Outer body of a telescopic strut in a limb frame. Heights are from the middle of its two lock keys. A 9.93 mm rod slides inside. The keys, 3.8 x 7.9 mm, pass through the wall on opposite sides, within a sleeve of 13.08 mm bore; an M14 x 0.75 nut sits above the sleeve. A 2 mm pin, pressed into one wall at 0.2 mm, guides the sleeve, and a retaining ring in a 12.5 mm groove at -5.3 mm keeps it on. At 7.7 mm a 3 mm pin crosses. A 4.4 mm pointer head runs along one side from 13.2 to 73.2 mm and must be read to 1 mm. A removable drive seats from 71 to 79.7 mm with a 16.4 mm collar, open 14.2 mm sideways, and a 2.6 mm latch at 76.4; its gear passes 7.5 mm from the axis. A housing, 17.3 mm inside and 19.5 outside, stands at 80.7 with 2 mm dowels at 82.7. Two sprung 2 mm balls stand in the top, 6.5 mm from the axis. Counted anticlockwise from the pointer, seen from the top, both pins stand at 0 degrees, the keys at 90 and 270, the drive's gear at 305, the dowels at 35 and 215, the balls at 86 and 266. Load 650 N; steamed; 3,000 a year.

Sliding fits, steam and low mass lead me to aluminium 7075-T6, turned and hard anodised in the bore as well. The body is 14 mm outside, so the drive's collar passes over it sideways, and it steps down to a 13 mm nose for the sleeve.

At the top a 16.33 mm seat centres the collar, with a groove for the latch. A 19.5 mm flange stops the collar from below and the housing from above, and a spigot over it centres the housing.

Two windows, 4 x 8 mm, hold the keys. Here the wall is weakest: about 39 mm² remains, so 650 N gives 17 MPa. The pointer's slot is 4.5 mm wide and longer than the travel, so the pointer never meets its ends. A scale of 61 marks stands on each side of it. The last three, from 71.2 mm up, are on the seat, where the drive's collar covers them and the pointer: there the strut is read with the drive off.

A flat through seat, flange and spigot gives the drive's gear a way in. Two pockets in the top end take the sprung balls.

CAD program (CadQuery, mm):

```python
"""Tube. z = 0 lies 41.3 mm below the middle of the lock keys; z runs up, and the pointer faces +x.
The flange over the seat stops the drive's collar from below and the housing from above."""

import math
import cadquery as cq

LEAD_IN = 0.3
RUN = 0.05
TIGHT = 0.02
COATED_RUN = 0.07  # off a shaft, where it or its bore is hard anodised
ROD_D = 10
FINE = (-32, 28)
TUBE_D, TUBE_END, TUBE_TOP, NOSE_D, NOSE_TOP = 14, 35, 125.9, 13, 47.8
SEAT_D, SEAT_Z, SEAT_TOP, LATCH_Z = 16.4, 112, 121, (116.3, 119.1)  # the drive's seat
SEAT_FLAT, SEAT_FLAT_Z = 6.5, 116  # lets the drive's gear pass
SEAT_SHAFT = SEAT_D - COATED_RUN
SLOT_W, POINTER_Z = 4.5, 86.5
SCALE_ANGLE, TICK_DEPTH, LONG_TICK_DEPTH, LONG_TICK = 45, 0.15, 0.3, 5
KEY_Z = 41.3
KEY_ANGLES = (90, 270)
WINDOW_W, WINDOW_L, WINDOW_CORNER = 4, 8, 1.1  # in the tube's nose, one for each key
STOP_D = 3
STOP_Z = 49
RETAINER_ID = 12.5
RETAINER_Z = (35.7, 36.25)
SLEEVE_D = 21
BAYONET_Z = 41.5
BAYONET_D = 2
HUB_D = 19.5
HUB_BORE = 17.3
HUB_END = 122
HUB_PIN_D = 2
HUB_PIN_Z = 124
HUB_PIN_ANGLES = (0, 180)
DETENT_R = 6.5
DETENT_HOLE = 2.05
DETENT_FLOOR = 119.8
DETENT_AT = (90, 270)
MODULE_TURN = 35  # the drive's turn against the pointer
NUT_TEETH = 32
KNOB_TURN = -3.5 * 360 / NUT_TEETH  # turns the balls' pockets, so that at every click the strut's own gear, of 32 teeth, has a gap toward the drive's gear


def polar(r, angle, centre=(0, 0)):
    return centre[0] + r * math.cos(math.radians(angle)), centre[1] + r * math.sin(math.radians(angle))


def ticks(zs, diameter):
    """(z, diameter, depth) of each tick of a scale."""
    return [(z, diameter(z), TICK_DEPTH if k % LONG_TICK else LONG_TICK_DEPTH) for k, z in enumerate(zs)]


TUBE_TICKS = ticks([POINTER_Z + mm for mm in range(FINE[0], FINE[1] + 1)], lambda z: TUBE_D if z < SEAT_Z else SEAT_SHAFT)
TUBE_SLOT = (POINTER_Z + FINE[0] - 0.5, POINTER_Z + FINE[1] + 0.5)  # the pointer never meets its ends
DETENTS = [polar(DETENT_R, MODULE_TURN + KNOB_TURN + a) for a in DETENT_AT]  # in the tube's top


def broken(outline):
    """The outline as (radius, z), with its corners chamfered."""
    corners, points = [cq.Vector(p[0] / 2, p[1]) for p in outline], []
    for i, (p, here) in enumerate(zip(outline, corners)):
        sides = (corners[i - 1], corners[(i + 1) % len(corners)])
        points += [here + (side - here).normalized() * p[2] for side in sides] if len(p) > 2 else [here]
    return [(p.x, p.y) for p in points]


def turned(outline):
    return cq.Workplane("XZ").polyline(broken(outline)).close().revolve(360, (0, 0, 0), (0, 1, 0))


TUBE = [(ROD_D, TUBE_TOP, 0.3), (HUB_BORE - 2 * RUN, TUBE_TOP, 0.4), (HUB_BORE - 2 * RUN, HUB_END), (HUB_D, HUB_END), (HUB_D, SEAT_TOP), (SEAT_SHAFT, SEAT_TOP), (SEAT_SHAFT, SEAT_Z, 0.45),
        (TUBE_D, SEAT_Z), (TUBE_D, NOSE_TOP + 0.5), (NOSE_D, NOSE_TOP), (NOSE_D, TUBE_END, 0.3), (ROD_D, TUBE_END, 0.3)]


def radial(angle, z=0):
    """A workplane through the strut's axis that looks outward at this angle; its y runs along the strut."""
    return cq.Workplane(cq.Plane((0, 0, z), (*polar(1, angle + 90), 0), (*polar(1, angle), 0)))


def mouth(angle, z, width):
    """Where a cross hole enters a piece of this width."""
    return radial(angle, z).workplane(offset=width / 2)


def long_slot(angle, ends, width, depth):
    return radial(angle, sum(ends) / 2).slot2D(ends[1] - ends[0] + width, width, 90).extrude(depth)


def grooves(angle, rows, point, length):
    """A row of vees of this point angle, each (z, diameter, depth), cut across the strut."""
    across = cq.Plane((0, 0, 0), (*polar(1, angle), 0), (*polar(1, angle - 90), 0))
    vees = cq.Workplane(across).workplane(offset=-length / 2)
    for z, d, depth in rows:
        half = (depth + 0.1) * math.tan(math.radians(point / 2))
        vees = vees.polyline([(d / 2 - depth, z), (d / 2 + 0.1, z - half), (d / 2 + 0.1, z + half)]).close()
    return vees.extrude(length)


def turned_groove(d, ends):
    return turned([(d, ends[0]), (SLEEVE_D, ends[0]), (SLEEVE_D, ends[1]), (d, ends[1])])


def key_window(angle):
    window = cq.Sketch().rect(WINDOW_W, WINDOW_L).vertices().fillet(WINDOW_CORNER)
    return radial(angle, KEY_Z).placeSketch(window).extrude(NOSE_D)


tube = (
    turned(TUBE)
    .cut(long_slot(0, TUBE_SLOT, SLOT_W, SEAT_D))
    .cut(turned_groove(TUBE_D, LATCH_Z))
    .cut(turned_groove(RETAINER_ID, RETAINER_Z))
)
tube = tube.cut(
    radial(MODULE_TURN + 270, SEAT_FLAT_Z)
    .workplane(offset=SEAT_FLAT)
    .box(HUB_D, HUB_D, HUB_D, centered=(True, False, False))
)
for angle in KEY_ANGLES:
    tube = tube.cut(key_window(angle))
tube = tube.copyWorkplane(mouth(0, STOP_Z, TUBE_D)).cskHole(STOP_D - TIGHT, STOP_D + 2 * LEAD_IN, 90, 2 * TUBE_D)
tube = tube.copyWorkplane(mouth(0, BAYONET_Z, NOSE_D)).cskHole(BAYONET_D - TIGHT, BAYONET_D + LEAD_IN, 90, NOSE_D / 2)
tube = tube.cut(
    mouth(MODULE_TURN + HUB_PIN_ANGLES[0], HUB_PIN_Z, -2 * HUB_D)
    .circle((HUB_PIN_D - TIGHT) / 2)
    .extrude(2 * HUB_D)
)
tube = tube.cut(
    cq.Workplane("XY", origin=(0, 0, DETENT_FLOOR))
    .pushPoints(DETENTS)
    .circle(DETENT_HOLE / 2)
    .extrude(TUBE_TOP - DETENT_FLOOR)
)
for angle in (SCALE_ANGLE, -SCALE_ANGLE):
    tube = tube.cut(grooves(angle, TUBE_TICKS, 60, TUBE_D / 2))

result = tube
```
